- Four of these hang a drone's battery cage from two level rails; 800 a year.
- Datum: the rail's axis. The rail is a 12 mm aluminium tube.
- The cage's top sheet lies 27 mm below the axis. M3 screws come up through it, 5.5 mm either side of the rail's line.
- At assembly the rail is slid endwise through two of these and two rubber-lined hangers in one push, so it must pass freely and then be gripped.
- The hub's underside is 51 mm above the rail. A tool can reach in only from the craft's side.
- Cage and battery weigh about 2.5 kg; a hard landing multiplies that by three.
- The grip must not dent the thin tube, and it must hold under vibration.

The rail has to slide first and be held later, which suits a split clamp. It is milled from 6061-T6 as one profile, 18 mm wide and 6 mm thick.

The bore is 12.1 mm, so the rail passes with 0.1 mm of play. A 0.4 mm lead-in at both mouths catches the tube's end on its way through the row. A 2 mm slit runs up from the bore. An M3 screw crosses it 9.5 mm above the axis, with clearance in one jaw and thread in the other, so it is driven from the side. It closes the bore all round the tube and does not press on one point.

The load is small: 2.5 kg at 3 g is 74 N, or 18 N a clip. The foot stands 27 mm below the axis and has two M3 threads, 7.5 mm deep. A 12 x 7 mm slot opens the body between foot and bore. The pinch screw and both foot screws take thread locker, because vibration can back a screw out of a plain thread.

CAD program (CadQuery, mm):

```python
"""Cage clip. The rail slides through it freely until the screw across the slit is drawn up.
The origin is on the rail's axis, y runs up and z along the rail. RAIL_Z and ROOF_Z are heights above the ground."""

import cadquery as cq

M3 = 3
M3_CLEAR = 3.4
THREAD_DEPTH = 7.5
TUBE_PLAY = 0.1
RAIL_D = 12
RAIL_Z = 346
HANGER_T = 6
CLIP_W, CLIP_TOP, CLIP_SLIT, CLIP_PINCH, CLIP_SCREW = 18, 14, 2, 9.5, 5.5
CLIP_LEAD_IN = 0.4  # at both mouths of the bore
ROOF_Z = 319
SIDES = (1, -1)

drop, bore = RAIL_Z - ROOF_Z, (RAIL_D + TUBE_PLAY) / 2
clip = (
    cq.Workplane("XY", origin=(0, -drop, 0))
    .box(CLIP_W, drop + CLIP_TOP, HANGER_T, centered=(True, False, True))
    .edges("|Z")
    .fillet(1.5)
)
for side in (">Z", "<Z"):
    clip = (
        clip.faces(side)
        .workplane(origin=(0, 0, 0))
        .cskHole(2 * bore, RAIL_D + 2 * CLIP_LEAD_IN, 90)
    )
clip = (
    clip.copyWorkplane(cq.Workplane("XY"))
    .moveTo(0, CLIP_TOP / 2)
    .rect(CLIP_SLIT, CLIP_TOP)
    .moveTo(0, -12)
    .slot2D(12, 7)
    .cutThruAll()
)
clip = (
    clip.copyWorkplane(cq.Workplane("YZ"))
    .moveTo(CLIP_PINCH, 0)
    .circle(M3_CLEAR / 2)
    .cutBlind(CLIP_W)
    .copyWorkplane(cq.Workplane("YZ"))
    .moveTo(CLIP_PINCH, 0)
    .circle(M3 / 2)
    .cutBlind(-CLIP_W)
)
clip = (
    clip.copyWorkplane(cq.Workplane("XZ", origin=(0, -drop, 0)))
    .pushPoints([(s * CLIP_SCREW, 0) for s in SIDES])
    .hole(M3, THREAD_DEPTH)
)

result = clip
```
